Behind a doctor's console stands an X-ray shield. Its lead sheet is soft and needs a stiff back that also ties the shield to two uprights.

Datum: floor and the console's middle. The lead sheet is 850 mm wide, 0.5 mm thick, and reaches from z 765 to 1,137. In front of it is a plastic panel with M6 threads at z 800, x 0 and ±380. Four more M6 screws, at z 1,112, x ±130 and ±380, also hold a clear pane above. The uprights are 25 mm square bars behind your plate at x ±180. They have M5 threads at z 780, 890, 1,000 and 1,110. M6 bolts at z 620 and 700 go through them and through stays, which end level with the lead's back, into the cabinet.

A 150 N push at the pane's top, z 1,390, must pass into the uprights. Nothing may dent the lead. 10 a year.

The plate backs the lead over its whole area, so it has the same outline, 850 x 372 mm, and is cut from 4 mm 6061 by laser.

The M5 screws enter from the lead's side, and their heads must lie flush or they would press into it. A countersunk M5 head is 3.1 mm deep, so 4 mm of plate takes it and leaves 0.9 mm under it.

Two legs, 70 mm wide, run down to z 600 behind the cabinet. They fill the space between the stays and the uprights, so that each upright lies flat on the plate from top to bottom. Where the legs meet the body, the inner corners have 20 mm radii.

At the upper stay bolt the push makes 150 x 0.69 = 104 N m. The uprights carry that, and the plate only brings it to them through four screws each. The M6 holes are 6.6 mm, which allows for the panel's tolerances. Powder coat finishes it.

CAD program (build123d, mm):

```python
"""Rear plate, lying flat: y is the height above the floor, and z = 0 is the face on the lead."""

from math import acos, sin, tan
from build123d import *

def grid(us, vs):
    return [(u, v) for u in us for v in vs]


def both(size):
    return (-size, size)


def level(points, z):
    return [(x, y, z) for x, y in points]


Z = Vector(0, 0, 1)
ADD = Mode.ADD
CUT = Mode.SUBTRACT
XY = Plane.XY
CLEAR = {2: 2.4, 3: 3.4, 4: 4.5, 5: 5.5, 6: 6.6, 8: 9, 12: 13}
REAR_HALF = 425
REAR_Z = 765
REAR_TOP = 1137
SHIELD_LAP = 50
REAR_SCREWS, SHIELD_SCREWS = grid((-380, 0, 380), [800]), grid((-380, -130, 130, 380), [REAR_TOP - SHIELD_LAP / 2])
STAY_SCREWS = grid(both(180), (620, 700))
REAR_PLATE_T = 4
UPRIGHT_ROWS = (780, 890, 1000, 1110)


def aim(point, way=Z, across=None):
    """The place that puts a piece's origin at point and its z along way."""
    return Plane(origin=point, z_dir=way, x_dir=across).location


def corner(before, at, after):
    """Start, middle and end of the arc that rounds the corner at (u, v, radius)."""
    p = Vector(at[:2])
    if len(at) < 3 or not at[2]:
        return [p]
    a, b = (Vector(before[:2]) - p).normalized(), (Vector(after[:2]) - p).normalized()
    half = acos(a.dot(b)) / 2
    return [p + a * (at[2] / tan(half)), p + (a + b).normalized() * (at[2] / sin(half) - at[2]), p + b * (at[2] / tan(half))]


def outline(points):
    """A face through corners (u, v) or (u, v, radius)."""
    turns = [corner(points[k - 1], p, points[(k + 1) % len(points)]) for k, p in enumerate(points)]
    edges = []
    for last, turn in zip(turns[-1:] + turns, turns):
        if (turn[0] - last[-1]).length > 1e-6:
            edges.append(Edge.make_line(last[-1], turn[0]))
        if len(turn) == 3:
            edges.append(Edge.make_three_point_arc(*turn))
    face = Face(Wire(edges))
    return face if face.normal_at().Z > 0 else -face


def prism(points, start, end, plane=XY, mode=ADD):
    """An outline on a plane, extruded from start to end along the plane's normal."""
    face = outline(points) if isinstance(points, list) else points
    extrude(plane.offset(start) * face, amount=end - start, dir=plane.z_dir, mode=mode)


def rods(d, starts, way, length, mode=ADD):
    with Locations(*[aim(p, way) for p in starts]):
        Cylinder(d / 2, length, align=(Align.CENTER, Align.CENTER, Align.MIN), mode=mode)


def holes(d, mouths, way, depth):
    rods(d, mouths, way, depth, CUT)


def countersunk_holes(m, mouths, way, depth):
    holes(CLEAR[m], mouths, way, depth)
    with Locations(*[aim(p, way) for p in mouths]):
        Cone(1.12 * m, m / 2, 0.62 * m, align=(Align.CENTER, Align.CENTER, Align.MIN), mode=CUT)


def upright_screws():
    return grid([u for u, _ in STAY_SCREWS[::2]], UPRIGHT_ROWS)


leg, low = STAY_SCREWS[-1][0], STAY_SCREWS[0][1] - 20
side = [(leg - 35, REAR_Z, 20), (leg - 35, low, 6), (leg + 35, low, 6), (leg + 35, REAR_Z, 20), (REAR_HALF, REAR_Z, 14), (REAR_HALF, REAR_TOP, 14)]
with BuildPart() as p:
    prism(side + [(-u, v, r) for u, v, r in side[::-1]], 0, REAR_PLATE_T)
    holes(CLEAR[6], level(REAR_SCREWS + SHIELD_SCREWS + STAY_SCREWS, 0), Z, REAR_PLATE_T)
    countersunk_holes(5, level(upright_screws(), 0), Z, REAR_PLATE_T)

result = p.part
```
